Design the closure for the lowest port of a coolant header, opened only to let out the last of the liquid.

- Port: ISO 11926, 9/16-18 UNF, in a flat on the side of a foot. The O-ring's cone is 15.7 mm wide at the face, 12° a side and 2.5 mm deep. The thread runs to 12.2 mm deep.
- O-ring: 11.9 x 1.98 mm.
- The port's axis is 12 mm above the foot's underside, and nothing may hang below that.
- It must come out with an ordinary spanner.
- Water with 25% glycol, 17 to 65 °C, with copper in the loop; proof pressure 18 bar.

The yearly need is 1,000.

The port sets the stud, so the head is the open question. It must cover the 15.7 mm mouth, stop on the flat and stay within 12 mm of the axis. A 23 mm disc does this with 0.5 mm to spare below. Two flats, 21 mm apart and 5 mm deep, take an open spanner and cost less milling than a hexagon.

The stud is 10 mm long, so it ends before the port's thread does and the head always seats first. Under the head, a 12.2 mm neck as long as the cone holds the O-ring, and the cone squeezes the ring against it. Pressure and sealing are thus separate: the thread carries 194 mm² x 1.8 MPa = 350 N at proof, and the ring only seals.

The plug is turned from 316, since copper in the loop rules out aluminium.

CAD program (OpenSCAD, mm):

```openscad
// Drain plug.

$fn = 96;

EDGE = 0.3;
BRANCH_D = 14.29;
CONE_L = 2.5;
STUD_L = 10;
STUD_NECK = 12.2;
STUD_LEAD = 1;
END_D = 34;
DRAIN_D = 23;
DRAIN_T = 5;
DRAIN_AF = 21;

function stud(length, neck_l = CONE_L, thread = BRANCH_D, neck = STUD_NECK, lead = STUD_LEAD) = [
    [thread - 2 * lead, -length],
    [thread, lead / 2 - length],
    [thread, -neck_l - lead / 2],
    [neck, -neck_l],
    [neck, 0]
];

function disc(d, z, bevel) = [[d, z - bevel], [d - 2 * bevel, z]];

// Half section of a turned piece.
module section(outline) {
    polygon([for (p = outline) [p[0] / 2, p[1]]]);
}

module plug() {
    intersection() {
        rotate_extrude()
            section(concat(
                [[0, -STUD_L]],
                stud(STUD_L),
                [[DRAIN_D, 0]],
                disc(DRAIN_D, DRAIN_T, EDGE),
                [[0, DRAIN_T]]
            ));
        cube([DRAIN_AF, END_D, END_D], center = true);
    }
}

plug();
```
